A rod that moves a robot's forearm ends in an eye with two taper roller bearings, 40 x 68 x 19 mm, and this pin carries the eye in a fork; all distances count from the eye's middle. The bearings lie between 3 and 22 mm to either side, a lip seal for a 50 mm shaft lies behind each from 23 to 31 mm, the fork's cheeks reach from 36 to 58 mm with 50 mm bores and four M6 threads on an 80 mm circle, a 0.3 mm shim lies on the cheek, and from the far side a short counter-pin offers a 40 mm socket from 22 to 44 mm, through whose floor an M12 screw with an end shim of 0.3 mm draws the two together. The rod swings to and fro with up to 39 kN, the bearings must be greased without taking the joint apart, and 600 pins are needed a year.

No tool can back a bearing's inner ring inside the eye, so the pin has to slide in. Its journal is ground to 39.97 mm, 0.03 under the rings' bore, and the M12 clamps the rings endwise instead.

With both cheeks carrying, half the load acts 34.5 mm from a cheek's middle: 19,500 x 34.5 / 6,283 = 107 MPa in the 40 mm section. The two 4 mm grease holes lie where this bending is greatest, and raise it about 2.5 times at their edges, to 268 MPa. Tempered 42CrMo4 of 900 MPa bears some 300 MPa of swinging bending at such a drilled edge, so it takes the largest load, but with little room.

The pin is turned in one piece, 112 mm long. A 100 mm flange, 10 mm thick, takes the four M6, and a 49.95 mm land fills the cheek and carries the seal. Two M6 jacking threads push the pin out again.

From each end a 6 mm way runs in. The two meet between the bearings, where two 4 mm holes lead out. Grease enters at the flange while the M12 keeps the tip closed; with that screw out, it would run straight through.

CAD program (CadQuery, mm):

```python
"""Drive rod pin. z = 0 is the flange's seat on its shim; the eye's middle lies at z = -58.3."""

import cadquery as cq

PITCH = {3: 0.5, 4: 0.7, 5: 0.8, 6: 1, 8: 1.25, 10: 1.5, 12: 1.75, 16: 2, 20: 2.5}
CLEARANCE = {3: 3.4, 4: 4.5, 5: 5.5, 6: 6.6, 8: 9, 10: 11, 12: 13.5, 16: 17.5, 20: 22}
PLAY, LEAD_IN = 0.05, 0.8
SHIM = 0.3  # nominal; the fitter picks the end shim that leaves each pair of taper bearings without play. Under a flange it fills the gap to the fork, and lies in halves, which come out sideways
EYE_HALF = 32
EYE_RIB = 3
JOURNAL = 40
BEARING_WIDTH = 19
SEAL_LAND = 50
SIDE_GAP = 4
LUG = 22
PIN_FLANGE_R = 50
PIN_FLANGE_T = 10
PIN_SCREW_R = 40
STUB_SOCKET = 22
JOURNAL_PLAY = 0.03  # pins and trunnions slide into their cones, on anti-fretting paste: no anvil can back a cone inside an eye, and its load only swings. The shims' preload clamps them
JOURNAL_R = (JOURNAL - JOURNAL_PLAY) / 2


def tapped(size, depth):
    """A tapped blind hole with its pilot drilling, down from the origin."""
    r = size / 2
    d, pilot_depth = round(size - PITCH[size] + 0.01, 1), depth + 2 * PITCH[size]
    return (
        cq.Workplane("XZ")
        .polyline([
            (0, 0.5), (r, 0.5), (r, -depth), (d / 2, -depth),
            (d / 2, -pilot_depth), (0, -pilot_depth - 0.3 * d),
        ])
        .close()
        .revolve(360, (0, 0, 0), (0, 1, 0))
    )


FORK_HALF = EYE_HALF + SIDE_GAP
SEAL_ZONE = EYE_HALF - EYE_RIB - BEARING_WIDTH
LAND_R = (SEAL_LAND - PLAY) / 2

neck = -LUG - SHIM - SIDE_GAP - SEAL_ZONE
journal = 2 * (EYE_HALF - SEAL_ZONE) + STUB_SOCKET - SHIM
tip = neck - journal
inlet = -SHIM - LUG - FORK_HALF

flange = cq.Workplane("XY").circle(PIN_FLANGE_R).extrude(PIN_FLANGE_T).edges("%CIRCLE").chamfer(LEAD_IN)
land = cq.Workplane("XY").circle(LAND_R).extrude(neck).faces("<Z").edges().chamfer(LEAD_IN)
shank = (
    cq.Workplane("XY", origin=(0, 0, neck))
    .circle(JOURNAL_R)
    .extrude(-journal)
    .faces("<Z")
    .edges()
    .chamfer(LEAD_IN)
)
piece = flange.union(land).union(shank)

# jacking threads draw a pin out of its cone
piece = (
    piece.faces(">Z")
    .workplane(origin=(0, 0, 0))
    .polarArray(PIN_SCREW_R, 0, 360, 4)
    .hole(CLEARANCE[6], PIN_FLANGE_T + 1)
    .faces(">Z")
    .workplane(origin=(0, 0, 0))
    .polarArray(PIN_SCREW_R, -45, 360, 2)
    .hole(6, PIN_FLANGE_T + 2)
)

# From each end a way leads to the room between the cones, where the two meet: grease goes in at the flange while a screw closes the tip
piece = (
    piece.faces(">Z")
    .workplane(origin=(0, 0, 0))
    .hole(6)
    .cut(cq.Workplane("YZ", origin=(0, 0, inlet)).circle(4 / 2).extrude(JOURNAL, both=True))
    .cut(tapped(8, 14).translate((0, 0, PIN_FLANGE_T)))
    .cut(tapped(12, 23).rotate((0, 0, 0), (1, 0, 0), 180).translate((0, 0, tip)))
)

result = piece
```
